Inside a mower's sealed tub, a motor cup rides up and down two guide rods, and this part holds the rods' upper ends and carries the lift motor. Datum: the tub's floor, on the cup's axis. The rods are 8 mm across, stand 70 to each side and end at 100. Round them, the cup's sleeves, 15.4 across, rise to 93.5. Its lugs sweep a radius of 83. The lift screw stands 70 ahead; its nut must stop at 73.5. The motor, 25 high, sits over the screw on four M3 screws, 9 ahead and behind, 9 to the left and 24 to the right. A Hall switch goes above a magnet 58 behind the axis that rises to 76.5; its 2.9 mm thread-forming screw stands 16 to the right of the magnet. Four tub bosses, 12 high, for 4.2 mm thread-forming screws, stand on a radius of 98 at 30, 120, 210 and 300 degrees from the tail. The cover is at 107 and a circuit board begins 98 behind. A stalled lift pushes up with 300 N. The cup's cable leaves upward; 60,000 yearly.

A stalled lift tries to tear this part off the floor with 300 N, so it should be a closed, stiff shape. A round wall of 91 mm radius does that. It clears the cup's lugs by about 4 mm and the board by 7. It is moulded in PA6-GF30, 2.5 mm thick, with four feet 3 mm thick.

The roof's top lies at 81 mm, because the motor on it needs 25 below the cover at 107. The sleeves rise higher than that, so two domes stand up over them and end in sockets that hold the last 6 mm of each rod. One socket fits closely. The other is drawn out 0.8 mm to each side, since two close ones would bind the cup when the moulding shrinks. A boss under the roof, round the screw, meets the nut at 73.5 as a hard stop. Two ribs stiffen the roof, a 52 mm opening passes the cable, and there are four 22 mm vents.

CAD program (build123d, mm):

```python
"""Drum. The origin lies on the cup's axis, 112 below the tub's floor, so that the floor is at z = 112; x runs to the tail, y to the right and z up."""

import math
from build123d import *

def tan(degrees):
    return math.tan(math.radians(degrees))


def polar(r, degrees, about=(0, 0)):
    return about[0] + r * math.cos(math.radians(degrees)), about[1] + r * math.sin(math.radians(degrees))


def both(points):
    """Each place and its mirror image across the middle plane."""
    return [(p[0], s * p[1], *p[2:]) for p in points for s in (SIDES if p[1] else (1,))]


def oblong(x0, x1, y0, y1, r=0):
    return [(x0, y0, r), (x1, y0, r), (x1, y1, r), (x0, y1, r)]


SIDES = (-1, 1)
WALL, TRIM_WALL = 3, 2.5
PILOT = 3.4
PILOT_DEPTH = 12.5
CLEAR = 4.6
SMALL_PILOT = 2.3
SMALL_DEPTH = 9.5
SMALL_BOSS = 6
FLOOR_Z = 109
FLOOR_TOP = FLOOR_Z + WALL
OVERRUN = 1.5
CUP_FLANGE = (178, 181)
GUIDE_R = 70
SLEEVE_Z = (161, 203)
GUIDE_D = 8
GUIDE_FLOATS = (0, 0.8)  # the left rod guides; the right one floats across in its seats, and only keeps the cup from turning
GUIDE_L = 100
DRUM_R, DRUM_Z, DRUM_TURN, DRUM_VENTS = 91, (124, 190.5), 30, both([(-18, 42), (18, 42)])
DRUM_SCREWS = [polar(DRUM_R + 7, DRUM_TURN + 90 * k) for k in range(4)]
LIFT_BOLTS, HOME_X = [(-GUIDE_R + x, y) for x in (-9, 9) for y in (-9, 24)], 58
HOME_SCREW, DRUM_TOP = (HOME_X, 16), DRUM_Z[1] + TRIM_WALL


def outline_edges(corners, inset=0, z=0):
    """Lines and arcs round corners (x, y) or (x, y, radius), moved inward by inset."""
    points = [Vector(c[0], c[1], z) for c in corners]
    hand = math.copysign(1, sum(a.X * b.Y - a.Y * b.X for a, b in zip(points, points[1:] + points[:1])))
    runs = []
    for k, p in enumerate(points):
        u, v = (p - points[k - 1]).normalized(), (points[(k + 1) % len(points)] - p).normalized()
        turn = math.atan2(u.cross(v).Z, u.dot(v))
        p = p + Vector(-u.Y - v.Y, u.X + v.X) * (hand * inset / (1 + u.dot(v)))
        if len(corners[k]) > 2 and corners[k][2]:
            r = max(corners[k][2] - inset * hand * math.copysign(1, turn), 0.3)
            reach = r * math.tan(abs(turn) / 2)
            runs.append([p - u * reach, p + (v - u).normalized() * (r / math.cos(turn / 2) - r), p + v * reach])
        else:
            runs.append([p])
    edges = []
    for run, following in zip(runs, runs[1:] + runs[:1]):
        edges += [Edge.make_three_point_arc(*run)] if len(run) > 1 else []
        edges += [Edge.make_line(run[-1], following[0])] if (run[-1] - following[0]).length > 1e-6 else []
    return edges


def outline(corners, inset=0, z=0):
    return Wire(outline_edges(corners, inset, z))


def between(rings):
    """A solid with straight walls from ring to ring; the rings are lists of edges that match one by one."""
    faces = [Face(Wire(rings[0])), Face(Wire(rings[-1]))]
    for lower, upper in zip(rings, rings[1:]):
        for a, b in zip(lower, upper):
            flat = a.geom_type == GeomType.LINE and abs((a @ 1 - a @ 0).cross(b @ 0 - a @ 0).normalized().dot(b @ 1 - a @ 0)) < 1e-7
            faces.append(Face(Wire.make_polygon([a @ 0, a @ 1, b @ 1, b @ 0])) if flat else Shell.make_loft([Wire([a]), Wire([b])], ruled=True).face())
    return Solid(Shell(faces))


def stack(corners, levels):
    """A solid on one outline, through levels (z, inset)."""
    return between([outline_edges(corners, inset, z) for z, inset in levels])


def slab(corners, z0, z1, draft=0, inset=0):
    """An outline raised from z0 to z1; it narrows on the way by the draft."""
    if not draft:
        return Solid.extrude(Face(outline(corners, inset, z0)), (0, 0, z1 - z0))
    return stack(corners, [(z0, inset), (z1, inset + abs(z1 - z0) * tan(draft))])


def turned(profile, degrees=360):
    """A profile (r, z) or (r, z, radius) revolved about z."""
    return Solid.revolve(Face(outline(profile)).transformed(rotate=(90, 0, 0)), degrees, Axis.Z)


def peg(d, z0, z1, draft=0.7):
    """A round boss or core pin, d across at z0, that narrows toward z1."""
    return turned([(0, z0), (d / 2, z0), (d / 2 - abs(z1 - z0) * tan(draft), z1), (0, z1)])


def rod(d, z0, z1):
    return peg(d, z0, z1, 0)


def pilot(mouth, way, small=False):
    """The cored hole for a thread-forming screw, running up (way 1) or down (-1) from its mouth."""
    return peg(SMALL_PILOT if small else PILOT, mouth, mouth + way * (SMALL_DEPTH if small else PILOT_DEPTH), 0.6)


def rod_seat(d, z0, z1, draft, play):
    """A boss or socket for a guide rod, drawn out by the play to each side."""
    return slab(oblong(-d / 2, d / 2, -d / 2 - play, d / 2 + play, d / 2), z0, z1, draft) if play else peg(d, z0, z1, draft)


low, roof = DRUM_Z
top, guides, dome, seat = DRUM_TOP, list(zip(both([(0, GUIDE_R)]), GUIDE_FLOATS)), SLEEVE_Z[1] + OVERRUN + 1.5, FLOOR_TOP + GUIDE_L + 0.5
nut_stop = CUP_FLANGE[1] + WALL + OVERRUN
with BuildPart() as drum:
    add(turned([(DRUM_R, low), (DRUM_R - 1.8, top, 4), (26, top), (26, roof), (DRUM_R - 1.8 - TRIM_WALL, roof, 1.5), (DRUM_R - TRIM_WALL, low)]))
    with PolarLocations(0, 4, DRUM_TURN):
        add(slab(oblong(DRUM_R - 2, DRUM_R + 13, -7, 7, 5), low, low + WALL))
    add([*(Pos(*p) * (peg(23.4, roof + 1, dome + TRIM_WALL) + rod_seat(13.4, dome, seat + TRIM_WALL, 0.7, play)) for p, play in guides), Pos(-GUIDE_R, 0) * peg(16.4, roof + 1, nut_stop), Pos(*HOME_SCREW) * peg(SMALL_BOSS + 0.4, top, top - 8),
         *(slab(oblong(x - 1, x + 1, -58, 58), roof + 1, top + 3, 2) for x in (-36, 36))])
    add([*(Pos(*p) * (peg(18.4, roof, dome) + rod_seat(GUIDE_D + 0.04, seat, dome, -0.6, play)) for p, play in guides), Pos(-GUIDE_R, 0) * peg(12, top, nut_stop, -0.6), *(Pos(*p) * rod(3.4, roof, top) for p in LIFT_BOLTS),
         *(Pos(*p) * rod(CLEAR, low, low + WALL) for p in DRUM_SCREWS), *(Pos(*p) * rod(22, roof, top) for p in DRUM_VENTS), Pos(*HOME_SCREW) * pilot(top, -1, True)], mode=Mode.SUBTRACT)

result = drum.part
```
